- Joins a suction bar to the sliding arm that it hangs from. One per bar, two per machine, 120 a year.
- Datum: the bar's centre, on top of its mounting pads. The pads lie 70 mm to either side, each with two M6 threads 40 mm apart, their middle 10 mm outward.
- When the bars close up, two square tubes slide through between the pads. They fill 40 mm to either side and reach 36 mm up, with a 6 mm cam on top.
- An end plate, welded along the piece's outer edge, joins it to the arm.
- A small roller valve sits above the tubes on two M4 screws, 18 mm apart, 12 mm inward and centred 20 mm to one side. Its 10 mm roller hangs down to the cam 39 mm inward, and needs a free way there.
- Load: 300 N of carton, its centre 217 mm below the datum, hanging level or turned on edge.

The piece has to bridge two moving tubes and stand on both pads. A hat section does that from one blank: 3 mm S235, cut by laser and folded four times.

Inside it is 90 mm wide and 48 mm high, which leaves 5 mm beside the tubes and 6 mm over the cam. The feet reach 85 mm to either side, so the pad screws stay clear of the bends. It is 70 mm long, enough for both screws of each foot. Its inner edge lies 25 mm inward, 9 mm short of the valve's roller.

With the carton on edge, 300 N × 217 mm = 65 N·m tries to peel one foot off. Over 140 mm that is 465 N, which bends the foot over 22 mm to about 100 MPa. The 3 mm sheet is enough.

The valve's M4 threads go straight into the top. The outer edge is left plain, so the end plate can be welded along it from foot to foot.

The model, in FreeCAD:

```python
"""Carrier."""

import math

import FreeCAD as App
import Part
from FreeCAD import Vector

CLEAR = {3: 3.4, 4: 4.5, 5: 5.5, 6: 6.6, 8: 9, 10: 11, 12: 13.5, 16: 17, 20: 22}
GUIDE = 40
CARRIER_X, CARRIER_Y, CARRIER_H, CARRIER_T, CARRIER_FOOT = (-45, 25), 45, 48, 3, 40
CARRIER_FEET = (-10, 70)
CARRIER_PITCH = 40
INTERLOCK_BOLTS = (12, 9)
SIDES = (-1, 1)


def corners(a, b, x=0, y=0):
    return [(x + i * a, y + j * b) for i in SIDES for j in SIDES]


def outline(points, x):
    """A closed face across X through (y, z) or (y, z, corner radius)."""
    places = [Vector(x, p[0], p[1]) for p in points]
    starts, ends, edges = [], [], []
    for k, p in enumerate(places):
        if len(points[k]) < 3:
            starts.append(p)
            ends.append(p)
            continue
        r = points[k][2]
        a = (places[k - 1] - p).normalize()
        b = (places[(k + 1) % len(places)] - p).normalize()
        half = a.getAngle(b) / 2
        reach = r / math.tan(half)
        middle = p + (a + b).normalize() * (r / math.sin(half) - r)
        starts.append(p + a * reach)
        ends.append(p + b * reach)
        edges.append((k, Part.Arc(starts[k], middle, ends[k]).toShape()))
    arcs = dict(edges)
    loop = []
    for k in range(len(places)):
        if k in arcs:
            loop.append(arcs[k])
        loop.append(Part.LineSegment(ends[k], starts[(k + 1) % len(places)]).toShape())
    return Part.Face(Part.Wire(loop))


def holes(d, depth, points):
    return [Part.makeCylinder(d / 2, depth, Vector(*p)) for p in points]


CARRIER_BOLTS = corners(CARRIER_PITCH / 2, CARRIER_FEET[1], CARRIER_FEET[0])
INTERLOCK_HOLES = [(INTERLOCK_BOLTS[0], s * INTERLOCK_BOLTS[1] - GUIDE / 2) for s in SIDES]


def make_carrier():
    back, front = -CARRIER_Y, CARRIER_Y
    t, inside = CARRIER_T, 3
    outside = inside + t
    section = [
        (back - CARRIER_FOOT, 0),
        (back, 0, outside),
        (back, CARRIER_H, inside),
        (front, CARRIER_H, inside),
        (front, 0, outside),
        (front + CARRIER_FOOT, 0),
        (front + CARRIER_FOOT, t),
        (front + t, t, inside),
        (front + t, CARRIER_H + t, outside),
        (back - t, CARRIER_H + t, outside),
        (back - t, t, inside),
        (back - CARRIER_FOOT, t),
    ]
    carrier = outline(section, CARRIER_X[0]).extrude(Vector(CARRIER_X[1] - CARRIER_X[0], 0, 0))
    cuts = holes(CLEAR[6], CARRIER_T, CARRIER_BOLTS)
    cuts += holes(4, CARRIER_T, [(*p, CARRIER_H) for p in INTERLOCK_HOLES])  # M4
    return carrier.cut(cuts)


result = make_carrier()
Part.show(result)
```
